- Holds a rectangular steel tube, 40 mm wide and 60 mm high, up against the underside of a robot's frame beam. The tube carries a sprayer's tank and boom.
- Two M10 bolts run up past the tube into threads in the beam, 56 mm apart, one on each side of it.
- The tube bends most at one of its clamping places, so it may not be drilled or welded there.
- Load: 1.8 kN downward at the worst of the clamping places, and about twice that on bumps.
- The sprayer has to come off again for transport.
- Rain and spray liquid.
- 80 a year.

A plain bar under the tube, pulled up by the two bolts, leaves the tube whole and comes off with a spanner. A folded saddle would hug the tube, but adds a bend and does nothing more for a downward load.

The bar works as a short beam. Each bolt takes 0.9 kN at 28 mm from the middle, and the tube presses over its 40 mm width. That gives 0.9 kN × (28 − 10) mm = 16 N m. A section of 30 × 10 mm then sees 32 MPa, and 65 MPa on a bump.

The bolts' tightening loads the bar far more. At the 50 N m usual for an M10 bolt of grade 8.8, each bolt would pull with about 25 kN and bend the bar with 25 kN × 18 mm = 450 N m. That is 900 MPa, and S355 yields at 355 MPa. So these bolts are tightened to only 10 N m, with medium threadlocker. Each then pulls with about 5 kN, which gives 180 MPa, or 245 MPa with a bump on top. Together they press the tube up with 10 kN, well over the 3.6 kN of a bump.

It is laser-cut, 80 mm long, with 11 mm holes and 8 mm corner radii, and powder-coated. At 56 mm spacing each bolt passes the tube with 3 mm to spare.

CAD program (CadQuery, mm):

```python
"""Arm clamp."""

import cadquery as cq

SIDES = (1, -1)
CLEAR = {3: 3.4, 4: 4.5, 5: 5.5, 6: 6.6, 8: 9, 10: 11, 12: 13.5, 14: 15.5}  # clearance holes, ISO 273
ARM_CLAMP, ARM_CLAMP_BOLTS = (80, 30, 10), 56


def pair_of(spacing, x=0, y=0):
    return [(x + side * spacing / 2, y) for side in SIDES]


clamp = (
    cq.Workplane("XY")
    .box(*ARM_CLAMP, centered=(True, True, False))
    .edges("|Z")
    .fillet(8)
    .faces(">Z")
    .workplane(origin=(0, 0, 0))
    .pushPoints(pair_of(ARM_CLAMP_BOLTS))
    .hole(CLEAR[10])
)

result = clamp
```
